In a stacker's mast two lifting chains end at a fixed point beside the hydraulic cylinder. Design the piece that holds them there and steadies the cylinder's barrel.

Measure from the cylinder's axis. The barrel is 63 mm across. The chains' M16 anchor bolts stand upright 50 mm in front of the axis and 78 mm to each side. They pull upward with 5.6 kN each. The mast's cross tie is a 90 mm high plate whose rear face lies 70 mm in front of the axis; it has 11 mm holes at mid height, 45 and 115 mm to each side. Behind the barrel comes a half clamp, 25 mm high, with 9 mm holes 44 mm to each side. The loaded carriage rises past, 24 mm behind the axis.

The piece must come off for service with the mast standing. 100 a year.

Keeping the chain pull close to the tie keeps the bolts small. The anchors sit only 20 mm from its face, so 11.2 kN makes 224 N m. Over half the plate's 25 mm thickness that pulls each of four M10 bolts with 4.5 kN.

The part is one S355 plate, laser-cut, 270 mm wide. At 25 mm it is thick enough to be tapped in its edges: M10, 22 deep, towards the tie, and M8 towards the clamp. No brackets or welds are needed, and four bolts free it once clamp and chains are off. The M10 threads at 45 and 115 mm pass on either side of the 17.5 mm anchor holes at 78.

The rear edge stops 1 mm short of the cylinder's axis and has a half-round seat of 63 mm. That gap lets the clamp pull up on the barrel, and it keeps the plate 25 mm from the passing carriage. The outer rear corners slope away.

The model, in FreeCAD:

```python
"""Anchor shelf."""

import math
import FreeCAD as App
import Part
from FreeCAD import Vector

CLEAR = {3: 3.4, 4: 4.5, 5: 5.5, 6: 6.6, 8: 9, 10: 11, 12: 13.5, 16: 17.5}  # ISO 273 clearance holes
PITCH = {3: 0.5, 4: 0.7, 5: 0.8, 6: 1, 8: 1.25, 10: 1.5, 12: 1.75, 16: 2}
SIDES = (-1, 1)
TIE_T = 12
TIE_FRONT = 718
ANCHOR_T = 25
SHELF_BOLTS = (-115, -45, 45, 115)
HOOP_X = 44
ROLLER_W = 36
ROLLER_GAP = 5
RAM_Y = 800
RAM_D = 63
HANGER_X = 55
CHAIN_R = 50
CHAIN_X = HANGER_X + ROLLER_GAP + ROLLER_W / 2


def both_sides(right):
    """The corners of a symmetric outline from those of its right half."""
    return [*right, *[(-x, y) for x, y in right[::-1] if x]]


def holes(shape, d, spots=((0, 0),), z0=-60, z1=60):
    for x, y in spots:
        shape = shape.cut(Part.makeCylinder(d / 2, z1 - z0, Vector(x, y, z0)))
    return shape


def blind_threads(shape, d, spots, face, depth):
    """Tapped holes along y from the face at that y (depth is signed), with the tap drill three pitches deeper."""
    direction = Vector(0, math.copysign(1, depth), 0)
    drill = round(d - PITCH[d] + 0.01, 1)
    for x, z in spots:
        start = Vector(x, face, z)
        shape = shape.cut(Part.makeCylinder(d / 2, abs(depth), start, direction))
        shape = shape.cut(Part.makeCylinder(drill / 2, abs(depth) + 3 * PITCH[d], start, direction))
    return shape


def left_and_right(spots):
    return [(s * u, v) for s in SIDES for u, v in spots]


front = TIE_FRONT + TIE_T - RAM_Y
corners = [Vector(x, y, 0) for x, y in both_sides([(135, front), (135, -25), (70, -1)])]
plate = Part.Face(Part.makePolygon(corners + corners[:1])).extrude(Vector(0, 0, ANCHOR_T))

# upright edges, except the two at the front
upright = [
    e for e in plate.Edges
    if abs(e.CenterOfMass.z - ANCHOR_T / 2) < 0.01 and e.CenterOfMass.y > front + 1
]
plate = plate.makeFillet(10, upright)

plate = holes(plate, RAM_D)
plate = holes(plate, CLEAR[16], left_and_right([(CHAIN_X, -CHAIN_R)]))
plate = blind_threads(plate, 10, [(x, ANCHOR_T / 2) for x in SHELF_BOLTS], front, 22)
plate = blind_threads(plate, 8, left_and_right([(HOOP_X, ANCHOR_T / 2)]), -1, -18)

result = plate
Part.show(result)
```
